This plate ties the palletizing cell's welded underframe to everything above it. x runs from the robot's base axis toward the console, y across. Below lie 650 mm long cross tubes: 63.5 wide at x −645, and fork pockets 190.5 wide at x −79 and 550.

Screws arriving:
- outriggers, M10: x −645, y ±248, ±300, ±400, ±615
- lift, M12: x −105, 100, 305, y ±150; it brings 1,200 N m
- conveyor docks, M8: x −660, −590, y ±213
- cabinet, M6: x −285, 680, y 0, ±170
- electrical plate, M6: x 365, 500.5, 616, y 186.7
- M4 pairs: (−223 and −181, 50), (−223 and −181, −30), (−187 and −163, 104), (351.5 and 548.5, −65)

Three 4 mm cables rise at (−240, −70), one at (656, −60). Indoors, 150 a year.

The outrigger screws reach y ±615, but everything else stays within ±213. So the plate is a T: a 63.5 mm bar, 1,280 long, in line with the front tube, and a body 650 wide back to x 770. A full rectangle would only add weight.

It is S235, 15.88 mm thick, cut flat, drilled in a jig, welded to the tubes and powder coated. The lift's moment puts 1,200 / 0.3 = 4 kN on one row, or 1.3 kN on each M12. The plate gives those threads more than one diameter.

The lift, docks, cabinet and electrical plate screw into tapped holes, because several lie over the fork pockets, where a nut would meet the forks. The M10 holes are plain, for screws that clamp the tubes from above. M4 holes are blind. The cable holes are 12 mm and countersunk to 15 mm on both faces. The cables come in from under the plate and bend round the lower edge, which a countersink on top alone would leave sharp. The underside is countersunk before the plate is welded to the tubes, because the rear hole's middle then lies only 11 mm from the side of a fork pocket. The outline's corners have an 8 mm radius.

The model, in build123d:

```python
"""Deck plate."""

from collections import namedtuple
from build123d import *

SKIN = 1.9
GAUGE = 2.66
PLATE_5 = 4.76
PLATE_16 = 15.88
PLATE_19 = 19.05
PITCH = {2: 0.4, 3: 0.5, 4: 0.7, 5: 0.8, 6: 1.0, 8: 1.25, 10: 1.5, 12: 1.75, 16: 2.0, 20: 1.5}  # M20 is the conduit thread of EN 60423
CORE = {2: 1.6, 3: 2.5, 4: 3.3, 5: 4.2, 6: 5.0, 8: 6.8, 10: 8.5, 12: 10.2, 16: 14.0, 20: 18.5}
CLEAR = {3: 3.4, 4: 4.5, 5: 5.5, 6: 6.6, 8: 9.0, 10: 11.0, 12: 13.5, 16: 17.5}
FLUSH = 0.4  # a countersunk head lies this far under the face
UP, DOWN = (0, 0, 1), (0, 0, -1)
BEAM = 63.5
BEAM_X, DECK_BACK, DECK_HALF, WING = -645, 770, 325, 640
FISH_BOLTS = (248, 300, 400, 615)
RADAR_HOLE = 12
RADAR_WAYS = [(-240, -70), (656, -60)]
DUMP_VALVE, PRESSURE_SWITCH, REGULATOR = (-195, 60), (-195, -20), (-175, 140)  # on the deck, in the cabinet
REGULATOR_SCREWS = [(-12, -36), (12, -36)]
RESISTOR_AT = (450, -65)
RESISTOR_HOLES = 197
DOCK_Y = 213
DOCK_BOLTS = (-660, -590)
RISER_Y = 150
MAST_BOLTS = (-105, 100, 305)
CAB_X0 = -305
CAB_X1 = 700
CAB_HALF = 232
INNER_HALF = CAB_HALF - SKIN
BACKING_T = PLATE_5
GEAR_X0 = 335
GEAR_X1 = 666
STAY_L = 60
GEAR_Y = INNER_HALF - BACKING_T - STAY_L - GAUGE
Drilled = namedtuple("Drilled", "at along d depth thread thread_depth sink ream matched", defaults=(0, 0, 0, False, False))


def clearance(points, along, thread, through, sunk=False):
    return [Drilled(tuple(p), along, CLEAR[thread], through + 1.5, sink=2.24 * thread + 2 * FLUSH if sunk else 0) for p in points]


def tapped(points, along, thread, depth, through=False):
    depth += 2.5 * PITCH[thread] * through
    return [Drilled(tuple(p), along, CORE[thread], depth + 2 * PITCH[thread], thread, depth) for p in points]


def revolved(profile, plane=Plane.XY):
    """The solid of a closed (radius, z) profile about the plane's z axis."""
    return plane.location * Solid.revolve(Face(Wire.make_polygon([(r, 0, z) for r, z in profile])), 360, Axis.Z)


def prism(points, z0, z1, plane=Plane.XY, radius=0.0, mode=Mode.ADD):
    """A polygon with rounded corners, extruded from z0 to z1 on the plane."""
    with BuildSketch(plane.offset(z0)) as outline:
        Polygon(*[p[:2] for p in points], align=None)
        if radius:
            fillet(outline.vertices(), radius)
    extrude(outline.sketch, z1 - z0, dir=plane.z_dir, mode=mode)


def pierce(points, d, plane=Plane.XY, through=PLATE_19):
    """Round cut-outs through a sheet that lies on the plane."""
    add([Solid.make_cylinder(d / 2, 2 * through, Plane(plane.from_local_coords((p[0], p[1], -through)), z_dir=plane.z_dir)) for p in points], mode=Mode.SUBTRACT)


def drill(holes):
    tools = []
    for h in holes:
        r, mouth = h.d / 2, (h.thread or h.d) / 2
        profile = [(0, 0), (h.sink / 2, 0), (mouth, h.sink / 2 - mouth)] if h.sink else [(0, 0), (mouth, 0)]
        if h.thread:
            profile += [(mouth, h.thread_depth), (r, h.thread_depth)]
        tools.append(revolved(profile + [(r, h.depth), (0, h.depth + 0.6 * r)], Plane(h.at, z_dir=h.along)))
    add(tools, mode=Mode.SUBTRACT)
    return holes


def finished(builder, holes=()):
    """The piece, with its drilled holes at hand."""
    part = builder.part
    part.holes = list(holes)
    return part


def flat_plate(outline, t, holes=(), radius=0.0, cut=()):
    """A plate on z = 0; cut lists (points, diameter) of holes that are cut with the outline."""
    with BuildPart() as piece:
        prism(outline, 0, t, radius=radius)
        for points, d in cut:
            pierce(points, d)
        if holes:
            drill(holes)
    return finished(piece, holes)


VALVE_SCREWS = [(-28, -10), (14, -10)]


def both(points):
    """The points and their mirror images across y = 0."""
    return [(p[0], side * p[1], *p[2:]) for p in points for side in (1, -1)]


def cabinet_feet(x, z):
    return [(x, y, z) for y in (-170, 0, 170)]


def gear_feet(z):
    return [(x, GEAR_Y + 24, z) for x in (GEAR_X0 + 30, (GEAR_X0 + GEAR_X1) / 2, GEAR_X1 - 50)]


def resistor_points(x, y, z):
    return [(x + side * RESISTOR_HOLES / 2, y, z) for side in (-1, 1)]


front, root = BEAM_X - BEAM / 2, BEAM_X + BEAM / 2
half = [(front, -WING), (root, -WING), (root, -DECK_HALF), (DECK_BACK, -DECK_HALF)]
top = PLATE_16
holes = clearance(both([(BEAM_X, y, top) for y in FISH_BOLTS]), DOWN, 10, top)
holes += tapped(both([(x, RISER_Y, top) for x in MAST_BOLTS]), DOWN, 12, top, through=True)
holes += tapped(both([(x, DOCK_Y, top) for x in DOCK_BOLTS]), DOWN, 8, top, through=True)
holes += tapped(cabinet_feet(CAB_X0 + 20, top) + cabinet_feet(CAB_X1 - 20, top) + gear_feet(top), DOWN, 6, top, through=True)
holes += tapped([(x + dx, y + dy, top) for x, y in (DUMP_VALVE, PRESSURE_SWITCH) for dx, dy in VALVE_SCREWS], DOWN, 4, 9)
holes += tapped([(REGULATOR[0] + x, REGULATOR[1] + y, top) for x, y in REGULATOR_SCREWS], DOWN, 4, 10)
holes += tapped(resistor_points(*RESISTOR_AT, top), DOWN, 4, 10)
# Countersunk on both faces: the cables bend round the lower edge
holes += [Drilled((*p, z), way, RADAR_HOLE, top + 1.5, sink=RADAR_HOLE + 3) for p in RADAR_WAYS for z, way in ((top, DOWN), (0, UP))]

result = flat_plate(half + [(x, -y) for x, y in half[::-1]], top, holes, radius=8)
```
